A robot's video aerial needs a rainproof hood that lets its radio waves through and shrugs off branches and door frames. The hood stands on a polycarbonate stem with a 50 mm shoulder and, above it, a spigot 39.8 mm across and 12 mm high; the aerial is 14 mm across and ends 78 mm above that shoulder. Only 100 are made in a year, and the hood never has to come off again.

Rain gets in at joints, so the hood has only one, at the bottom. I bore it from solid polycarbonate bar and leave the top closed; a cut tube would need a glued cap. At this volume the extra chips cost less than a mould.

The bore is 40 mm, 0.2 mm over the spigot, which leaves a thin, even gap for glue along 12 mm. Stem and hood are the same plastic, so they expand together and the joint is not strained by heat.

Wall and top are 3 mm thick, which gives 46 mm outside, within the stem's 50 mm shoulder. The hood is 88 mm high. Its inside ends 7 mm above the aerial, and 13 mm of air surrounds the aerial, so a dented hood does not press on it. The top edge is chamfered by 1.5 mm.

CAD program (build123d, mm):

```python
"""Post tube: the hood over the aerial. The stem's shoulder, on which it stands, is at z = 156."""

from build123d import *

POST_CUP = (104, 156)
POST_TUBE_D = 46
POST_TOP = 244


def corners(section):
    """The (r, z) corners of a turned section that is given as (diameter, z) or (diameter, z, chamfer)."""
    points, out = [Vector(row[0] / 2, row[1]) for row in section], []
    for k, (row, here) in enumerate(zip(section, points)):
        near = (points[k - 1], points[(k + 1) % len(points)])
        out += [here + (other - here).normalized() * row[2] for other in near] if len(row) > 2 else [here]
    return [(p.X, p.Y) for p in out]


def half_section(section):
    """The sketch to revolve about z."""
    with BuildSketch(Plane.XZ) as sketch:
        Polygon(*corners(section), align=None)
    return sketch.sketch


POST_WALL = 3
POST_SPIGOT_D = POST_TUBE_D - 2 * POST_WALL
POST_TUBE_SECTION = [(POST_SPIGOT_D, POST_CUP[1]), (POST_TUBE_D, POST_CUP[1]), (POST_TUBE_D, POST_TOP, 1.5), (0, POST_TOP), (0, POST_TOP - POST_WALL), (POST_SPIGOT_D, POST_TOP - POST_WALL)]

with BuildPart() as tube:
    revolve(half_section(POST_TUBE_SECTION), Axis.Z)

result = tube.part
```
